This plate closes the motor end of a vacuum pump's chamber and carries one end of its rotor; 3,000 are needed a year. Take the centre of the 100 mm honed grey iron bore at the chamber face as datum, with z towards the motor. The plate enters the bore from the chamber side and rests on a shoulder at z = 22, whose web has a 63 mm hole, four 6.6 mm holes at 39 mm radius (0, 90, 180, 270°) and a 5.02 mm dowel hole at 39 mm and −135°. The rotor's axis is at x 7.07, y −7.07. Its 20 mm journal takes an HK2012 needle bearing (26 mm outside, 12 long) and a 30 × 7 mm lip seal, and loads the bearing with up to 650 N. Oil arrives in the bore's wall at −20°, z = 8, and must reach the rotor's slot roots, 14 to 20 mm from its axis, in a small metered flow. The chamber is under vacuum, with air behind the plate.

The plate has to place the rotor within hundredths, so it is turned from grey iron, like the bore round it, and ground. At 99.98 mm it has 0.01 mm a side in the bore, which centres it. A 5 mm dowel sets the angle.

Air behind the plate pushes it off its shoulder with up to 0.1 N/mm² × π/4 × 95² = 710 N, taken to the outer edge of the seal groove. Four M6 threads in the back take under 180 N each; they are blind, so they cannot leak. A groove 1.5 mm deep squeezes a 2 mm O-ring by 25%.

Bearing and seal share one stepped bore, with chamfers to lead them in. The bearing's seat is 25.98 mm for a press fit. A relief 48 mm across and 3 mm deep joins the slot roots and the bearing. Oil enters it by a 4 mm radial drilling and a 1 mm metering hole.

The part in build123d (millimetres):

```python
"""Rear plate."""

import math
from typing import NamedTuple
from build123d import *

X, Y, Z = Vector(1, 0, 0), Vector(0, 1, 0), Vector(0, 0, 1)
CUT = Mode.SUBTRACT
UPRIGHT = (Align.CENTER, Align.CENTER, Align.MIN)


class Holes(NamedTuple):
    """Like holes: their mouths, way in, size and depth. With a pitch they are tapped."""
    at: list
    along: Vector
    d: float
    depth: float
    pitch: float = 0
    through: bool = False
    lead: float = 0  # how far before its mouth a slanted hole begins
    point: float = 0  # the drill's point, in a plain blind hole


def polar(r, angle):
    return r * math.cos(math.radians(angle)), r * math.sin(math.radians(angle))


def slope(angle):
    return math.tan(math.radians(angle))


def square(pitch, u=0, v=0):
    return [(u + i * pitch / 2, v + j * pitch / 2) for i, j in ((-1, -1), (1, -1), (1, 1), (-1, 1))]


BORE = 100
CHAMBER = 108
ECCENTRIC = 10
SEAL_ANGLE = 45
SX, SZ = polar(ECCENTRIC, SEAL_ANGLE)
CUP_D = 26
SEAL_D = 30
SEAL_W = 7
CUP_SEAT, LEAD_IN = CUP_D - 0.02, 0.8  # 26 N6; a stepped mandrel that lands on the seal's floor sets the cup's depth
RELIEF_D, RELIEF = 48, 3  # lets the oil pass from slot to slot, and to the bearings
PLATE_CIRCLE = 60.5
PLUG_T, PLUG_CIRCLE, PLUG_GROOVE = 22, 39, (44.6, 47.4, 1.5)  # the rear plate lies in the bore
PLUG_R = BORE / 2 - 0.01  # ground, so that the honed bore centres it
DOWEL_D, DOWEL_L, DOWEL_SLIP, PLATE_DOWELS, PLUG_DOWEL = 5, 16, 5.02, (0, 180), 135  # they keep the rotor's gap when a plate is refitted
PLATE_ANGLES, PLUG_ANGLES = (45, 135, 225, 315), (0, 90, 180, 270)
FRONT = -68
REAR = 86
WEB = 70
PLUG_SEAT = FRONT + CHAMBER + PLUG_T
INLET_X = -3
INLET_PAD = 84
INLET_PITCH = 58
EYE = (15, 55, 78)
BODY_FOOT = (-51.5, 0, -65)
FLANGE_BACK = 88
FLANGE = 102
STUDS = [(y, z) for z in (70, -51) for y in (-36.5, 36.5)]
SEAT = 69
PORT_YS, PORT_Z, REED_YS, REED_Z = (-16, 0, 16), 18, (-12, 12), -8
FEED, FEED_ANGLE, FEED_DEEP, FEED_R, METER = (39, 17), -20, 8, 28.5, 1
FEED_MOUTH = Vector(BORE / 2, FRONT + CHAMBER + FEED_DEEP).rotate(Axis.Y, FEED_ANGLE)
RETURN = (-12, -30)  # the closed cell sucks the filter's oil back through a jet
COWL_ANGLES = (60, 195, 300)
COWL_SCREW_Y = -58
TIES = [polar(70, a) for a in PLATE_ANGLES]
COWL_T = 1
PUMP_COWL = (85, 78, 42)
BODY_HOLES = dict(
    plate=Holes([(x, FRONT, z) for x, z in (polar(PLATE_CIRCLE, a) for a in PLATE_ANGLES)], Y, 6, 15, 1),
    web=Holes([(x, WEB, z) for x, z in (polar(PLUG_CIRCLE, a) for a in PLUG_ANGLES)], -Y, 6.6, WEB - PLUG_SEAT, 0, True),
    ties=Holes([(SX + x, REAR, SZ + z) for x, z in TIES], -Y, 5, 13.5, 0.8),
    dowels=Holes([(x, FRONT, z) for x, z in (polar(PLATE_CIRCLE, a) for a in PLATE_DOWELS)], Y, DOWEL_D, DOWEL_L / 2 + 2, point=0.9),
    web_dowel=Holes([(x, WEB, z) for x, z in [polar(PLUG_CIRCLE, PLUG_DOWEL)]], -Y, DOWEL_SLIP, WEB - PLUG_SEAT, 0, True),
    inlet=Holes([(x, y, INLET_PAD) for x, y in square(INLET_PITCH, INLET_X)], -Z, 6, 14, 1),
    eye=Holes([EYE], -Z, 8, 15, 1.25),
    foot=Holes([BODY_FOOT], Z, 6, 12, 1),
    studs=Holes([(FLANGE, y, z) for y, z in STUDS], -X, 9, FLANGE - FLANGE_BACK, 0, True),
    ports=Holes([(SEAT, y, PORT_Z) for y in PORT_YS], -X, 12, 28, 0, True),
    reed=Holes([(SEAT, y, REED_Z) for y in REED_YS], -X, 4, 8, 0.7),
    feed=Holes([(FLANGE, *FEED)], (FEED_MOUTH - (FLANGE, *FEED)).normalized(), 6, 60, 0, True, 1),
    oil=Holes([(FLANGE, *RETURN)], -X, 6.8, 67, 0, True),
    jet=Holes([(FLANGE - 5, *RETURN)], -X, 8, 11, 1.25),
    cowl=[Holes([Vector(SX, COWL_SCREW_Y, SZ) + way * (PUMP_COWL[0] - COWL_T)], -way, 4, 9, 0.7)
          for way in (X.rotate(Axis.Y, -a) for a in COWL_ANGLES)])
PLUG_HOLES = dict(
    dowel=BODY_HOLES["dowels"]._replace(at=[(*polar(PLUG_CIRCLE, -PLUG_DOWEL), PLUG_T)], along=-Z),
    screws=Holes([(*polar(PLUG_CIRCLE, a), PLUG_T) for a in PLUG_ANGLES], -Z, 6, 14, 1),
    feed=Holes([(*polar(BORE / 2, FEED_ANGLE), FEED_DEEP)], -X.rotate(Axis.Z, FEED_ANGLE), 4, BORE / 2 - FEED_R + 2, point=1.2),
    meter=Holes([(*polar(FEED_R, FEED_ANGLE), RELIEF)], Z, METER, FEED_DEEP - RELIEF, 0, True))


def on(point, way):
    """The place whose z axis points along way."""
    return Plane(point, x_dir=Y if abs(Vector(way).X) > 0.01 else X, z_dir=way).location


def rod(at, along, d, length, mode=Mode.ADD):
    with Locations(on(at, along)):
        Cylinder(d / 2, length, align=UPRIGHT, mode=mode)


def turned(profile):
    with BuildPart() as part:
        with BuildSketch(Plane.XZ):
            Polygon(*profile, align=None)
        revolve(axis=Axis.Z)
    return part.part


def ring(bore, d, length):
    return turned([(bore / 2, 0), (d / 2, 0), (d / 2, length), (bore / 2, length)])


def seal_groove(at, along, inner, outer, depth):
    with Locations(on(at, along)):
        add(ring(2 * inner, 2 * outer, depth), mode=CUT)


def lead_in(at, along, d):
    """A 30 degree chamfer in a bore's mouth."""
    with Locations(on(at, along)):
        Cone(d / 2 + LEAD_IN * slope(30), d / 2, LEAD_IN, align=UPRIGHT, mode=CUT)


def drill(*groups):
    """The drill goes three pitches past a blind thread."""
    for h in groups:
        r, core, end = h.d / 2, (h.d - h.pitch) / 2, h.depth + 3 * h.pitch
        tip = [(core, h.depth), (core, end), (0, end + core * slope(20))] if h.pitch and not h.through else [(0, h.depth + h.point)]
        tool = turned([(0, -h.lead), (r, -h.lead), (r, h.depth), *tip])
        with Locations(*[on(p, h.along) for p in h.at]):
            add(tool, mode=CUT)


def bearing_bore(x, y, length):
    rod((x, y, 0), Z, CUP_SEAT, length, CUT)
    rod((x, y, 0), Z, RELIEF_D, RELIEF, CUT)
    rod((x, y, length), -Z, SEAL_D, SEAL_W, CUT)
    lead_in((x, y, length), -Z, SEAL_D)
    lead_in((x, y, length - SEAL_W), -Z, CUP_SEAT)


PLUG_SIDE = [(PLUG_R - 0.8, PLUG_T), (PLUG_R, PLUG_T - 0.8), (PLUG_R, 0)]

with BuildPart() as part:
    add(turned([(0, PLUG_T), *PLUG_SIDE, (0, 0)]))
    seal_groove((0, 0, PLUG_T), -Z, *PLUG_GROOVE)
    bearing_bore(SX, -SZ, PLUG_T)
    drill(*PLUG_HOLES.values())

result = part.part
```
